A round rocker switch has to sit firmly in the thin, curved plastic forearm of a powered artificial arm, and this part is the mount between the two; ten are needed a year. The forearm offers a flat seat 30 mm across, with a 25.2 mm hole through 5 mm of plastic. The switch wants a 20 mm hole in a panel 2 mm thick: its rim is 23 mm across, its body 19.8 mm, and behind the panel its sprung wings open to 20.8 mm. The wearer presses it with the other hand, often a sweaty one, and the mount may stand at most 4 mm above the seat.

The switch needs a true 2 mm panel, which a curved printed wall can't offer, so I turn one from 6061 aluminium. It is light, and is left bare, so sweat may dull it in time. At ten a year a lathe needs no tooling.

The flange is 29 mm across and 2.5 mm thick. It stays within the seat and covers the edge of the hole by 1.9 mm all round. A 25 mm spigot, 4 mm long, centres it and gives the adhesive a wall to hold besides the flange.

The 20 mm bore is only 2 mm long. Behind it the bore opens to 22.6 mm, which leaves the wings 0.9 mm on each side to spring out and catch. The spigot's wall is then 1.2 mm, enough for a part that is bonded all round. The front edge has a 0.8 mm chamfer for the fingers.

The model, in OpenSCAD:

```openscad
// Switch bezel.

$fn = 96;

BEZEL_D = 29;
BEZEL_H = 2.5;
BEZEL_SPIGOT = 25;
SWITCH_HOLE = 20;

// Turned pieces give their outline as (x, radius).
BEZEL = [
    [-4, 11.3],
    [-4, BEZEL_SPIGOT / 2 - 0.3],
    [-3.7, BEZEL_SPIGOT / 2],
    [0, BEZEL_SPIGOT / 2],
    [0, BEZEL_D / 2],
    [BEZEL_H - 0.8, BEZEL_D / 2],
    [BEZEL_H, BEZEL_D / 2 - 0.8],
    [BEZEL_H, SWITCH_HOLE / 2 + 0.3],
    [BEZEL_H - 0.3, SWITCH_HOLE / 2],
    [0.5, SWITCH_HOLE / 2],
    [0.5, 11.3]
];

module turned(half_section) {
    rotate([0, 90, 0])
        rotate_extrude()
            polygon([for (p = half_section) [p[1], p[0]]]);
}

turned(BEZEL);
```
